A positioner's steel turntable is live with welding current, and its bearing is earthed. This part centres the table on the bearing's turning race and shields the fixed race from the table inside the central hole. Heights are below the table's underside. The table has a 335 mm bore and, in its underside, a groove from 356 to 380 mm diameter, 3.5 deep. The turning race begins at 2 mm and has a 418 mm bore with a 1 mm chamfer; a 2 mm insulating ring of 381 mm bore lies between it and the table. The fixed race also has a 335 mm bore, and the seal over it comes up to 10 mm. A 273 mm pipe must pass. Screws elsewhere hold the table down. Spatter and dragged cables are normal. 150 a year.

It must insulate, locate and take knocks, but not carry the table. Phenolic laminate does all three, and a ring this large is easily routed from sheet, all from one side.

The outer rim is 417.9 mm across, 0.1 under the race's bore, and engages it over about 6 mm. A raised spigot, 379.9 mm outside and 3 mm high, fits the table's groove with the same play and is bonded there. The groove's spare depth and 0.5 mm at the inner wall hold the adhesive.

The body hangs 9 mm below the table, 1 mm clear of the seal. The rim is only 6.9 mm thick, so the insulating ring laps over it with 0.1 mm to spare and the clamping force bypasses this part. The bore is 329 mm: the laminate stands 3 mm proud of the steel, so a pipe or cable that runs true to the hole touches it first. The earthed steel goes on to 81 mm below the table, though, 72 mm past the laminate, and whatever leans by more than about 2.4° can touch it there. A live pipe must be set true to the hole, or sleeved where it passes that steel.

CAD program (FreeCAD, mm):

```python
"""Bore liner. Covers the table's underside from its bore to the insulating ring, which laps over it.

Its rim is piloted in the gear race and its spigot in the table's groove, where it is bonded.
z = 0 is its lower face, 9 below the table's underside, and z points up to the table."""

import FreeCAD as App
import Part
from FreeCAD import Vector

RACE_D = 418
RACE_PLAY = 0.1
INSULATOR_T = 2
LINER_BORE, LINER_H = 329, 9  # the dark ring under the table stands proud of the steel bores
LINER_SPIGOT, LINER_SPIGOT_H, LINER_PLAY = (356, 380), 3, 0.5  # it centres the table on the gear race


def make_turned(section):
    """A solid turned about Z from a contour of (radius, z) points."""
    points = [Vector(r, 0, z) for r, z in section]
    face = Part.Face(Part.makePolygon(points + points[:1]))
    return face.revolve(Vector(0, 0, 0), Vector(0, 0, 1), 360)


LINER_RIM, LINER_LAND = RACE_D - RACE_PLAY, LINER_H - INSULATOR_T - 0.1
LINER_WALLS = (LINER_SPIGOT[0] + 2 * LINER_PLAY, LINER_SPIGOT[1] - RACE_PLAY)

(inner, outer), top = (d / 2 for d in LINER_WALLS), LINER_H + LINER_SPIGOT_H

result = make_turned([(LINER_BORE / 2, 0), (LINER_RIM / 2, 0), (LINER_RIM / 2, LINER_LAND), (outer, LINER_LAND), (outer, top), (inner, top),
                      (inner, LINER_H), (LINER_BORE / 2, LINER_H)])
Part.show(result)
```
